The touch screen of a desktop 3D printer hangs on the frame's front. Design the case behind it.

Coordinates: x and z from the screen's centre, y = 0 at the frame's front face, forward negative.

- Screen face leans back 29°, with its centre at y = −32. Its separate bezel is 130 × 71 mm, 4 thick, corners 4 mm.
- Circuit board: 124 × 64 mm, M3 fixings on 118 × 58 mm, back surface 10.6 mm behind the face. A ribbon plug stands 8 mm behind it, near x = 38, and the ribbon must leave rearward past the upright's right side.
- Frame: an upright 20 mm wide, centred at x = 36, slotted for M5; above it a level bar from z = 13.5 to 33.5, running left past the screen.
- Fingers press with up to 20 N anywhere on the screen.
- Indoors. The case is in plain view. 20 a year.

The case is a hollow wedge that turns an upright frame face into a 29° screen. For 20 a year it is printed, in PETG. Its flat back lies on the printer's bed; from there the outside walls rise straight or lean inward, so the outside needs no support.

The walls are at least 2.4 mm, except at the two lower corners near the back, where a square inside meets the rounded outside and leaves 1.7 mm, and beside the insert holes, where the posts have 2 mm. The back is 3 mm, but only 2.3 mm where the slanting upper insert holes end in it. The front rim matches the bezel's 130 × 71 mm outline.

Four corner posts, the upper pair from the back and the lower pair from the bottom wall, rise to the circuit board and take heat-set M3 inserts. Even at the upper pair, where the wedge is thin, 9.9 mm of depth remains behind the board for the 6.2 mm holes.

Two M5 screws at x = 36, 28 mm apart, hold the case to the upright. The screen overhangs far to the left, so the back runs up to z = 29.5 and leans on the level bar, which helps against finger pressure. A 10 × 18 mm opening at x = 48 to 58 lets the ribbon out just beside the upright.

The model, in build123d:

```python
"""Screen housing."""

from functools import cache
from math import cos, radians, sin
from build123d import *

CLEAR = {2: 2.4, 2.5: 2.9, 3: 3.4, 4: 4.5, 5: 5.5}  # clearance holes; tapped holes are drawn at their major diameter
BAR = 20
HALF = BAR / 2
WIDTH = 430
SCREEN_W, SCREEN_H, SCREEN_R, SCREEN_LEAN, SCREEN_AT = 130, 71, 4, 29, (384, -32, 458.5)
BEZEL_T, SCREEN_WALL, SCREEN_BACK, SCREEN_HOLES = 4, 2.4, 3, (118, 58)
SCREEN_BOTTOM, SCREEN_TOP, SCREEN_KNEE, SCREEN_FIXINGS = 417, 488, -31, (432, 460)
BOARD_T, SCREEN_BOARD_Z = 1.6, -9
ADD, CUT, KEEP = Mode.ADD, Mode.SUBTRACT, Mode.INTERSECT
X, Y, Z = Vector(1, 0, 0), Vector(0, 1, 0), Vector(0, 0, 1)
SKETCH_PLANES = {"x": (Plane.YZ, X), "y": (Plane.XZ, Y), "z": (Plane.XY, Z)}


def about(size, middle=0):
    return middle - size / 2, middle + size / 2


def corners(wide, high=None, middle=(0, 0)):
    """The four points of a hole pattern."""
    return [(a, b) for a in about(wide, middle[0]) for b in about(high or wide, middle[1])]


def block(x, y, z, mode=ADD):
    with Locations((x[0], y[0], z[0])):
        Box(x[1] - x[0], y[1] - y[0], z[1] - z[0], align=Align.MIN, mode=mode)


def outline(points):
    """A sketch through points (a, b), or (a, b, corner radius)."""
    with BuildSketch() as sketch:
        Polygon(*[p[:2] for p in points], align=None)
        for a, b, radius in (p for p in points if len(p) == 3):
            fillet(sketch.vertices().sort_by_distance((a, b, 0))[0], radius)
    return sketch.sketch


def oblong(a, b, radius=0):
    """The points of a rectangle that spans a and b."""
    return [(u, v, radius) if radius else (u, v) for u, v in ((a[0], b[0]), (a[1], b[0]), (a[1], b[1]), (a[0], b[1]))]


def prism(sketch, axis, span, mode=ADD):
    """Extrudes a sketch, or an outline's points, over a span of the axis. Along x it is drawn in (y, z), along y in (x, z)."""
    plane, way = SKETCH_PLANES[axis]
    drawn = outline(sketch) if isinstance(sketch, list) else sketch
    extrude(Pos(way * span[0]) * (plane * drawn), amount=span[1] - span[0], dir=way, mode=mode)


def rounds(d, axis, span, points=((0, 0),), mode=ADD):
    with BuildSketch() as circles:
        with Locations(*points):
            Circle(d / 2)
    prism(circles.sketch, axis, span, mode)


def holes(d, axis, span, points=((0, 0),)):
    rounds(d, axis, span, points, CUT)


SCREEN_FACE = Plane(SCREEN_AT, x_dir=X, z_dir=(0, -cos(radians(SCREEN_LEAN)), sin(radians(SCREEN_LEAN))))


@cache
def make_screen_housing():
    """A wedge, drawn about the point of the frame's front face behind the middle of the screen."""
    _, y, z = SCREEN_AT
    face = Plane((0, y, 0), x_dir=X, z_dir=SCREEN_FACE.z_dir)
    rim, seat = face.offset(-BEZEL_T), face.offset(SCREEN_BOARD_Z - BOARD_T)
    bottom, top = SCREEN_BOTTOM - z, SCREEN_TOP - z
    sections = [rim * outline(oblong(about(SCREEN_W), about(SCREEN_H), SCREEN_R))]
    for low, high in ((Vector(0, SCREEN_KNEE, bottom), Vector(0, -5, top)), (Vector(0, 0, bottom), Vector(0, 0, top))):
        sections.append(Plane((low + high) / 2, x_dir=X, z_dir=X.cross(high - low)) * outline(oblong(about(SCREEN_W), about((high - low).length), SCREEN_R)))
    with BuildPart() as room:
        extrude(rim * outline(oblong(about(SCREEN_W - 2 * SCREEN_WALL), about(SCREEN_H - 2 * SCREEN_WALL), 2)), amount=60, dir=-face.z_dir)
        for a, b in corners(*SCREEN_HOLES):
            extrude(seat * outline(oblong(about(18, a + 5 * a / abs(a)), about(18, b + 5 * b / abs(b)), 3)), amount=60, dir=-face.z_dir, mode=CUT)
        block(about(SCREEN_W), (2 * y, -SCREEN_BACK), (bottom + SCREEN_WALL, top), KEEP)
    with BuildPart() as housing:
        loft(sections, ruled=True)
        add(room.part, mode=CUT)
        with Locations(seat):
            with Locations(*corners(*SCREEN_HOLES)):
                Hole(2, 6.2)  # heat-set inserts M3
        holes(CLEAR[5], "y", (-SCREEN_BACK, 0), [(WIDTH - HALF - SCREEN_AT[0], h - z) for h in SCREEN_FIXINGS])
        prism(oblong((48, 58), (-6, 12), 2), "y", (-SCREEN_BACK, 0), CUT)  # way of the ribbon
    return housing.part


result = make_screen_housing()
```
